In a talking toy's small record player, this arm carries a steel needle, 1 x 4.8 mm, along the groove and passes its shake to a cone that presses on it with 0.3 to 0.4 N, 6 mm in front of the record. It turns on a fixed 2 mm pin, square to the record and 26 mm beside and 20.25 mm above its centre, between a fixed face 6.5 mm and the end of a fixed 4 mm boss 2.25 mm in front of the record; the needle runs from radius 26.5 to 14 mm, 0.1 mm deep. When the cone lets go, a spring leg 7.8 mm from the pin and 2.4 mm above the arm's line lifts the needle by 1 mm or more and swings the arm back to a 2.6 mm post, which then stands 7 mm along and 6.3 mm above that line; at the inner end the arm opens a leaf switch beside the needle and stops on a wall 4 mm beyond the pin (100,000 a year).

The arm must swing along the groove and also rock off the record, yet not roll sideways and blur the sound. One bore does this. It is 2.1 mm wide throughout, nearly round at the hub's domed front end, and lengthens along the arm to 2.7 mm at the back. The arm can rock by 3.8 degrees, or 1.7 mm at the needle, before its hub meets the fixed boss behind it.

With 26 mm from pin to needle, the arm swings 13.9 degrees to each side of level. I mould it in acetal, which slides on the steel pin without grease, and mould it round the needle, so the needle can't work loose. It is 2.2 mm thick and tapers from 4.4 to 2.8 mm to keep the moving end light. A domed boss over the needle meets the cone, and its side pushes the leaf.

A 1.75 mm peg takes the spring's leg, the lug round it meets the start post, and a 7 mm finger meets the wall.

CAD program (CadQuery, mm):

```python
"""Tone arm. Its origin is on the pin's axis, 7 mm behind the record's face; it points to -x, and its front is toward -y. Its bore is round at the hub's domed nose and a slot at its foot, so that it rocks toward the cone but can't roll."""

import math
import cadquery as cq

CLOSE_BORE = 2.1
CASE_HALF = 31.5
RECORD_Y = -7.0
GROOVE_R = (26.5, 14.0)
NEEDLE_Y = RECORD_Y + 0.1
TONE_LONG, TONE_Y, TONE_HUB, TONE_LUG, TONE_FINGER = 26.0, (-13.0, -11.6, -9.4), 4.6, (-7.0, 3.4), 7.0
TONE_ROCK_Y = TONE_Y[0] - 0.4
TONE_SLOT = 2.7
TONE_SWING = math.degrees(math.asin((GROOVE_R[0] - GROOVE_R[1]) / 2 / TONE_LONG))  # each way from level


def polar(r, degrees):
    return r * math.cos(math.radians(degrees)), r * math.sin(math.radians(degrees))


tip, front, back = TONE_Y
reach = CASE_HALF - 1.5 - 1 - TONE_LONG  # its finger meets the case's wall at the end of the groove
finger = polar(TONE_FINGER, math.degrees(math.asin(reach / TONE_FINGER)) - TONE_SWING - 90)

# The flat arm, with its lug and finger
arm = (
    cq.Workplane("XZ", origin=(0, back, 0))
    .polyline([(0, -2.2), (0, 2.2), (-TONE_LONG, 1.4), (-TONE_LONG, -1.4)]).close().extrude(back - front)
    .moveTo(*TONE_LUG).circle(3.2 / 2).extrude(back - front)
    .moveTo(*finger).circle(2 / 2).extrude(back - front)
    .polyline([(-1.4, 0), (1.4, 0), (finger[0] + 0.95, finger[1]), (finger[0] - 0.95, finger[1])]).close()
    .extrude(back - front)
)

hub = (
    cq.Workplane("XY")
    .polyline([
        (0, back),
        (TONE_HUB / 2 + 0.04, back),
        (TONE_HUB / 2, TONE_ROCK_Y + 0.25),
        (1.7, TONE_ROCK_Y),
        (0, TONE_ROCK_Y),
    ])
    .close()
    .revolve(360, (0, 0), (0, 1))
)

# The head's nose has a 1 mm radius between its cone and its flat tip
slope = math.atan2(front - 0.2 - tip, 2.15 - 0.8)
trim = 1.0 * math.tan(slope / 2)
head = (
    cq.Workplane("XY", origin=(-TONE_LONG, 0, 0))
    .moveTo(0, back)
    .lineTo(2.2, back)
    .lineTo(2.15, front - 0.2)
    .lineTo(0.8 + trim * math.cos(slope), tip + trim * math.sin(slope))
    .tangentArcPoint((0.8 - trim, tip), relative=False)
    .lineTo(0, tip)
    .close()
    .revolve(360, (0, 0), (0, 1))
)

peg = (
    cq.Workplane("XZ", origin=(0, back - 0.5, 0))
    .moveTo(*TONE_LUG)
    .circle(1.75 / 2)
    .extrude(-1.9)
    .faces(">Y")
    .chamfer(0.2)
)

bore = (
    cq.Workplane("XZ", origin=(0, back, 0))
    .slot2D(TONE_SLOT, CLOSE_BORE)
    .workplane(offset=back - TONE_ROCK_Y)
    .slot2D(CLOSE_BORE + 0.05, CLOSE_BORE)
    .loft(ruled=True)
)

needle = (
    cq.Workplane("XZ", origin=(-TONE_LONG, back, 0))
    .circle(0.5)
    .extrude(back - (NEEDLE_Y - 4.8))
)

result = (
    arm.union(hub)
    .union(head)
    .union(peg)
    .cut(bore)
    .cut(needle)  # moulded in
)
```
